Each thigh of a walking robot has a pair of driven links, one on either side of the leg. Two legs make four a year, and one shape should serve both sides.

Datum is the upper axis; "below" is along the link. At the top, the link sits on a disc 18 mm across with eight M2 threads on a 13 mm circle, and a screw head of up to 6 mm stands proud in its middle. On one side of the leg this is the servo's horn, on the other a free disc. At 88 mm below, a flanged ball bearing, 8 mm outside, forms the lower pivot.

A 3.04 mm cross panel joins the pair, its mid-plane 12 mm behind the line of the pivots. It has M2 threads in its edge at 34.5 and 76.5 mm below, and a 10 mm wide tab at 55.5 mm. Another link moves parallel in front and comes to within 17.6 mm of that line. The servo stalls at 6.8 N m.

At stall the horn's link pushes the lower pivot with 6.8 / 0.088 = 77 N. The highest bending is beside the lowest horn screw, 6.5 mm below the axis: 77 x 81.5 = 6,300 N mm on a section 18 mm wide, less a 2.2 mm hole. In 1.9 mm sheet that gives about 70 MPa, which 6061-T6 carries easily.

The blank is laser-cut and flat, so it can be turned over for the other side. Five screws on the rear half of the horn's circle carry the torque, and a 7 mm hole clears the centre screw. The front edge runs straight, 5.5 mm ahead of the pivots, far from the parallel link.

The rear edge bulges to 14.6 mm, which leaves 2.6 mm from the panel screws' centres to the rim. An open notch, 10.3 mm wide, takes the panel's tab. The bearing seat is reamed to 7.99 mm for a light press, in a jig that holds the 88 mm.

CAD program (build123d, mm):

```python
"""Rear thigh link."""

import math
from functools import cache
from build123d import *

LINK = 1.9
THICK = 3.04
CLEAR = {2: 2.2, 2.5: 2.7, 3: 3.2}
LINK_MARGIN = 2.6
TAB, TAB_PLAY, RELIEF = 10, 0.3, 0.6
CORNER = 1
HORN_D = 18
HORN_PCD = 13
HEAD_CLEAR = 7
LINK_L, EYE_R = 88, 5.5
REAR_HALF, LOWER_HALF = range(-90, 91, 45), range(180, 361, 45)
PANELS = {"Thigh cover": (-6.5, (-6, -76), (-10, -69)), "Thigh truss": (12, (-31.5, -79.5), (-34.5, -76.5)),
          "Shin cover": (-10.5, (-29, -72), (-33, -68)), "Shin truss": (8.5, (-10, -74), (-13, -71))}
BEARING_SEAT = 7.99  # N7; the flanges face inward, so that a frame holds its bearings captive


def sin(degrees):
    return math.sin(math.radians(degrees))


def cos(degrees):
    return math.cos(math.radians(degrees))


def moved(place, points):
    """Points of the XY plane, carried by a location in that plane."""
    return [tuple((place * Pos(*p)).position)[:2] for p in points]


def on_horn(angles):
    return [(HORN_PCD / 2 * cos(a), HORN_PCD / 2 * sin(a)) for a in angles]


def belt(*circles):
    """The convex outline round circles (x, y, radius), given anticlockwise."""
    pairs = list(zip(circles, circles[1:] + circles[:1]))
    out = [math.degrees(math.atan2(b[1] - a[1], b[0] - a[0]) - math.acos((a[2] - b[2]) / math.dist(a[:2], b[:2]))) for a, b in pairs]
    rim = lambda c, angle: (c[0] + c[2] * cos(angle), c[1] + c[2] * sin(angle))
    with BuildLine() as line:
        for (a, b), leaves, next_leaves in zip(pairs, out, out[1:] + out[:1]):
            Line(rim(a, leaves), rim(b, leaves))
            CenterArc(b[:2], b[2], leaves, (next_leaves - leaves) % 360)
    make_face(line.edges())


def holes(points, d):
    with Locations(*points):
        Circle(d / 2, mode=Mode.SUBTRACT)


def horn_holes(angles, at=(0, 0), opens=None):
    """Where the plate ends just past the axis, the hole for the centre screw opens to that edge, at the angle given."""
    holes(moved(Pos(*at), on_horn(angles)), CLEAR[2])
    holes([at], HEAD_CLEAR)
    if opens is not None:
        with Locations(Pos(*at) * Rot(0, 0, opens)):
            Rectangle(HEAD_CLEAR, HEAD_CLEAR, align=(Align.MIN, Align.CENTER), mode=Mode.SUBTRACT)


def notch(at, toward, sheet, width=TAB):
    """An open slot with relieved corners for the tab of a plate whose middle lies at that point; it opens at the angle given."""
    with Locations(Pos(*at) * Rot(0, 0, toward) * Pos(-sheet / 2, 0)):
        Rectangle(2 * sheet + 2, width + TAB_PLAY, align=(Align.MIN, Align.CENTER), mode=Mode.SUBTRACT)
        with GridLocations(0, width + TAB_PLAY - RELIEF, 1, 2):
            Circle(RELIEF, mode=Mode.SUBTRACT)


def rib(panel):
    """Where the corners of a link's edge along its panel are rounded."""
    offset = PANELS[panel][0]
    return offset + math.copysign(LINK_MARGIN - CORNER, offset)


def link(panel, circles, horn=()):
    """A link hangs from the origin; it has a bearing at each end, or a horn at the top."""
    offset, ends, screws = PANELS[panel]
    with BuildPart() as plate:
        with BuildSketch():
            belt(*circles)
            holes([(0, -LINK_L)] + [(0, 0)] * (not horn), BEARING_SEAT)
            if horn:
                horn_holes(horn, opens=90 if horn == LOWER_HALF else None)
            holes([(offset, y) for y in screws], CLEAR[2])
            notch((offset, sum(ends) / 2), 0 if offset > 0 else 180, THICK)
        extrude(amount=LINK)
    return plate.part


LOW_EYE = (0, -LINK_L, EYE_R)


@cache
def make_rear_thigh_link():
    x = rib("Thigh truss")
    return link("Thigh truss", [(0, 0.1, HORN_D / 2 + 0.5), (CORNER - EYE_R, 8, CORNER), LOW_EYE, (x, -80, CORNER), (x, -12, CORNER)], REAR_HALF)


result = make_rear_thigh_link()
```
